- Lower of two bush holders for a lift's two 10 mm rods, inside a tower 62 mm wide, which two lips narrow to 58.6 mm from 35 to 43 forward.
- Datum: middle of the back wall's inner face, level with the yoke's top at its highest.
- Rods: x = ±15, 36 mm forward. Flanged bushes 12 outside, 10 long, flange 18 x 1, with their lower face at height 3. Rod pitch may err by 0.2 mm.
- Screw: 8 mm, x = 0, 24 forward; it runs in a 16 x 5 mm ball bearing and ends above the block, at height 25.
- Keeper washer, 16 x 1.2, under the block on an M4 screw at x = 0, 38 forward: it holds the bushes and the bearing in.
- Wall: M3 screws at x = ±25, height 7; 3 mm dowels at x = ±25, height 15.
- Springs, 10 across, hang at x = ±24, 50 forward.
- A 6.5 mm flat cable loops behind the left rod, from the wall to 25 forward.
- A light barrier, 13.4 x 16 x 6, stands on a face 10 forward at x = 0; screw at height 16, 2 mm peg at height 12. Its 1.6 mm lead comes up the wall at x = 15.
- Jammed arm: 324 N forward on the block.
- One per machine, 800 machines a year.

Many things pass through one crowded level, so the block is a plate, 16 mm thick, milled from acetal. It is light, and grips a pressed bush without cracking.

The left bush sits in a reamed hole and fixes the lift. The right one lies in a slot that holds it front to rear but lets it move 0.2 mm sideways either way. Two tight seats would bind the rods at the first error of pitch.

The bearing is pressed in from below against a shoulder, left by a 14 mm hole above it. Dowels place the block on the wall. The screws hold the jam load. It pulls at the middle of the bushes, 5 mm above the block's lower edge, and the screws sit 4 mm above that edge, so each takes 324/2·5/4 = 203 N. On 7 mm of M3 thread that is 203/(π·3·7) = 3.1 MPa.

Both front corners are cut away 6.6 mm round the spring axes, which leaves 1.6 mm of air. A 9 mm notch passes the cable loop, and a recess 10 mm deep takes the light barrier.

The model, in OpenSCAD:

```openscad
// Guide block. The brief's datum lies at (0, 65, 225) here; z is up, and forward is -y.

$fn = 96;
eps = 0.01;

Z_TRAVEL = 145;
PITCH = [[3, 0.5], [4, 0.7]];
LEAD_IN = 0.4;
DRILL_POINT = 140;
REAM_STOCK = 0.2;
PIN_D = 3;  // dowels that locate, stop, or break a sensor's beam
PIN_L = 12;
SHORT_PIN_L = 8;
PIN_SEAT = 6;
TIGHT = 0.03;  // a dowel's hole is reamed so much under size
FLAG_LEAD = 2;  // each flag breaks its beam so far before the end of travel
Z_BUSH = [10, 12, 10, 18, 1];
SENSOR_BEAM = 2.5;
SENSOR_PEG = 8.5;
SENSOR_SCREW = 12.5;
PEG_HOLE = 2.1;
TOWER_W = 66;
TOWER_YS = [6, 68];
TOWER_BACK = 3;
INSIDE_BACK = TOWER_YS[1] - TOWER_BACK;
BLOCK_HALF = 29;
ROD_SPAN = 30;
ROD_Y = 29;
RODS = [for (s = [-1, 1]) [s * ROD_SPAN / 2, ROD_Y]];
Z_SCREW_Y = 41;
GUIDE_ZS = [228, 244];
GUIDE_FRONT = 18;
GUIDE_RECESS = [17, 55];  // the recess is for the Z sensor
GUIDE_T = GUIDE_ZS[1] - GUIDE_ZS[0];
KEEPER_AT = [0, 27];
BACK_SCREW_X = 25;
BUSH_FLOAT = 0.2;  // the right rod's bushes lie in slots and follow it sideways
BUSH_LIFT = 0.1;
BEARING = [8, 16, 5];  // 688
YOKE_LOW = 68;
YOKE_T = 12;
YOKE_YS = [10.5, 40];
LOOP_X = RODS[0][0];
LOOP_W = 9;
Z_FLAG_L = PIN_L + FLAG_LEAD;
Z_SENSOR_Z = YOKE_LOW + Z_TRAVEL + YOKE_T + Z_FLAG_L - PIN_SEAT - FLAG_LEAD - SENSOR_BEAM;
SPRING_X = 24;
SPRING_Y = 15;
SPRING_ROOM = 6.6;

function unit(v) = v / norm(v);
function flat(p) = [p[0], p[1]];

// The arc that rounds the square corner b between a and c.
function arc(a, b, c, r, steps = 24) =
    let (u = unit(a - b), v = unit(c - b))
    [for (i = [0:steps]) let (t = 90 * i / steps) b + r * (u + v) - r * (v * cos(t) + u * sin(t))];

// A square-cornered outline through corners [x, y] or [x, y, radius].
module outline(corners) {
    n = len(corners);
    polygon([
        for (i = [0:n - 1])
            let (c = corners[i])
            each len(c) == 3
                ? arc(flat(corners[(i + n - 1) % n]), flat(c), flat(corners[(i + 1) % n]), c[2])
                : [c]
    ]);
}

// A hole with a chamfered mouth and a flat end, along z.
module bore(d, depth, mouth)
    rotate_extrude()
        polygon([
            [0, -eps], [mouth / 2, -eps], [mouth / 2, 0],
            [d / 2, (mouth - d) / 2], [d / 2, depth], [0, depth]
        ]);

// A blind hole, finished to depth, over a drilled core with a pointed end.
module blind_bore(d, depth, mouth, core, drilled)
    rotate_extrude()
        polygon([
            [0, -eps], [mouth / 2, -eps], [mouth / 2, 0],
            [d / 2, (mouth - d) / 2], [d / 2, depth],
            [core / 2, depth], [core / 2, drilled],
            [0, drilled + core / 2 / tan(DRILL_POINT / 2)]
        ]);

module tapped_blind(d, depth) {
    pitch = lookup(d, PITCH);
    blind_bore(d, depth, d + LEAD_IN, d - pitch, depth + 2 * pitch);
}

module reamed_blind(d, depth)
    blind_bore(d, depth, d + 2 * LEAD_IN, round(10 * (d - REAM_STOCK)) / 10, depth + 0.6);

// Places a hole that runs forward from at.
module forward(at)
    translate(at) rotate([90, 0, 0]) children();

// From behind, through the tower's body: two screws and two dowels.
module block_fixings()
    for (s = [-1, 1]) {
        forward([s * BACK_SCREW_X, INSIDE_BACK, GUIDE_ZS[0] + 4])
            tapped_blind(3, 8);
        forward([s * BACK_SCREW_X, INSIDE_BACK, GUIDE_ZS[1] - 4])
            reamed_blind(PIN_D - TIGHT, SHORT_PIN_L - TOWER_BACK);
    }

// From below: the left bush's seat, a recess for each flange, and the keeper's screw between them.
module bush_seats() {
    translate([RODS[0][0], RODS[0][1], Z_BUSH[4]])
        bore(Z_BUSH[1], GUIDE_T - Z_BUSH[4] + eps, Z_BUSH[1] + 2 * LEAD_IN);
    for (i = [0, 1])
        translate([RODS[i][0], RODS[i][1], -eps])
            cylinder(d = Z_BUSH[3] + 0.5, h = Z_BUSH[4] + i * BUSH_LIFT + eps);
    translate(KEEPER_AT) tapped_blind(4, 9.9);
}

// Holds the right bush front to rear only.
module bush_slot()
    translate(RODS[1])
        hull()
            for (s = [-1, 1])
                translate([s * BUSH_FLOAT, 0]) circle(d = Z_BUSH[1] + 0.03);

// The two front corners, in which the balance springs hang.
module spring_rooms() {
    near = SPRING_X - SPRING_ROOM;
    rear = SPRING_Y + SPRING_ROOM;
    for (m = [0, 1])
        mirror([m, 0])
            outline([[near, 0], [TOWER_W, 0], [TOWER_W, rear], [near, rear, SPRING_ROOM]]);
}

module screw_bearing()
    translate([0, Z_SCREW_Y, 0]) {
        translate([0, 0, -eps]) cylinder(d = BEARING[1] - 2, h = GUIDE_T + 2 * eps);
        bore(BEARING[1] - 0.06, BEARING[2], BEARING[1] - 0.06 + 2 * LEAD_IN);
    }

module sensor_fixings() {
    forward([0, GUIDE_RECESS[1], Z_SENSOR_Z + SENSOR_SCREW])
        bore(3, 8, 3 + LEAD_IN);
    forward([0, GUIDE_RECESS[1], Z_SENSOR_Z + SENSOR_PEG])
        rotate_extrude()
            polygon([
                [0, -eps], [PEG_HOLE / 2, -eps], [PEG_HOLE / 2, 2.5],
                [0, 2.5 + PEG_HOLE / 2 / tan(DRILL_POINT / 2)]
            ]);
}

module plan() {
    right = GUIDE_RECESS[0];
    y = GUIDE_RECESS[1];
    left = LOOP_X - LOOP_W / 2;
    inner = LOOP_X + LOOP_W / 2;
    front = YOKE_YS[1] - 1;
    notches = [
        [right, INSIDE_BACK], [right, y, 3.2], [inner, y, 1],
        [inner, front, 3.2], [left, front, 3.2], [left, INSIDE_BACK]
    ];
    outline([
        [-BLOCK_HALF, INSIDE_BACK, 1], [-BLOCK_HALF, GUIDE_FRONT],
        [BLOCK_HALF, GUIDE_FRONT], [BLOCK_HALF, INSIDE_BACK, 1],
        each notches
    ]);
}

module guide_block()
    difference() {
        translate([0, 0, GUIDE_ZS[0]])
            linear_extrude(GUIDE_T)
                difference() {
                    plan();
                    bush_slot();
                    spring_rooms();
                }
        translate([0, 0, GUIDE_ZS[0]]) {
            bush_seats();
            screw_bearing();
        }
        block_fixings();
        sensor_fixings();
    }

guide_block();
```
